A drone's 11 kg battery hangs between the two side rails of its frame. Design the carrier; two of them share the pack, one behind the other, so 600 a year.

Datum: the midline between the rails, at the level of their tops. The rails are 20 mm wide, centred 156 mm to each side, with an M4 thread in the top of each on that centreline. The pack is 190 mm across, and its foot must rest 239 mm below the datum. It is lowered in from above and should find its own centre. A 4 mm thick bar with a 4.5 mm hole is attached from below, on the midline.

The worst steady load is full thrust without cargo, about 4 g: 432 N on the pair. Rain and wash water reach everything here.

The pack needs a floor and two sides, and the rails need two ears. One flat bar, bent four times, gives all of it without a joint. I take 5052-H32, which bends cold without cracking and stands water, in 20 × 5 mm.

The lower bends have an inside radius of 9 mm and begin where the pack's 95 mm half-width ends, so a pack set down to one side slides to the middle. The legs lean in toward the top, where they leave 1.2 mm at each side and steady it.

One strap carries 216 N, or 108 N a leg. From the leg to the rail's inner edge are 48 mm: 5.2 N m over 83 mm³ is 62 MPa. The floor also bends under the pack itself, and a thread leaves it 67 mm³. At worst the pack presses evenly and the screws give no help: from the rail's edge to the middle of each half's load are 98.5 mm, so the floor's middle takes 10.6 N m, or 160 MPa. The alloy yields at about 190.

The ears lie on the rails, so the rails take the weight. The M4 screws hold the ears down against the leg's lever: at most 5.2 N m over 10 mm, or 520 N. An M4 thread in the middle of the floor takes the bar beneath.

The part in CadQuery (millimetres):

```python
"""Battery strap. The brief's datum, the level of the rails' tops, is at z = 575."""

import cadquery as cq

SIDES = (1, -1)
CLEAR = {2.5: 2.9, 3: 3.4, 4: 4.5, 5: 5.5}

ARM_Z = 555
FRAME_H = 40
FRAME_TOP = ARM_Z + FRAME_H / 2
RAIL_W = 20
RAIL_X = 156
RAIL_OUT = RAIL_X + RAIL_W / 2
BATTERY_L = 190
BATTERY_FOOT = 336
STRAP_T, STRAP_W, STRAP_R = 5, 20, 9
STRAP_X, STRAP_TOP_X = BATTERY_L / 2 + STRAP_R, BATTERY_L / 2 + 0.7  # the lower bends centre the pack, and the upper ones steady it
STRAP_HOLES = [(side * RAIL_X, 0) for side in SIDES]
STRAP_FOOT_HOLE = (0, 0)

outer, inner = STRAP_R + STRAP_T, STRAP_R
half = [
    (STRAP_X + STRAP_T, BATTERY_FOOT - STRAP_T),
    (STRAP_TOP_X + STRAP_T, FRAME_TOP),
    (RAIL_OUT, FRAME_TOP),
    (RAIL_OUT, FRAME_TOP + STRAP_T),
    (STRAP_TOP_X, FRAME_TOP + STRAP_T),
    (STRAP_X, BATTERY_FOOT),
]

strap = (
    cq.Workplane("XZ")
    .polyline([*half, *((-x, z) for x, z in reversed(half))])
    .close()
    .extrude(STRAP_W / 2, both=True)
)

# the insides of the bends, then their outsides
strap = (
    strap.edges("|Y")
    .filter(lambda e: abs(e.Center().x) < RAIL_OUT - 1 and BATTERY_FOOT - 1 < e.Center().z < FRAME_TOP + 1)
    .fillet(inner)
)
strap = (
    strap.edges("|Y")
    .edges("<Z or >Z")
    .filter(lambda e: abs(e.Center().x) < RAIL_OUT - 1)
    .fillet(outer)
)

strap = (
    strap.copyWorkplane(cq.Workplane("XY", origin=(0, 0, FRAME_TOP + STRAP_T)))
    .pushPoints(STRAP_HOLES)
    .hole(CLEAR[4])
    .pushPoints([STRAP_FOOT_HOLE])
    .hole(4)  # tapped M4
)

result = strap
```
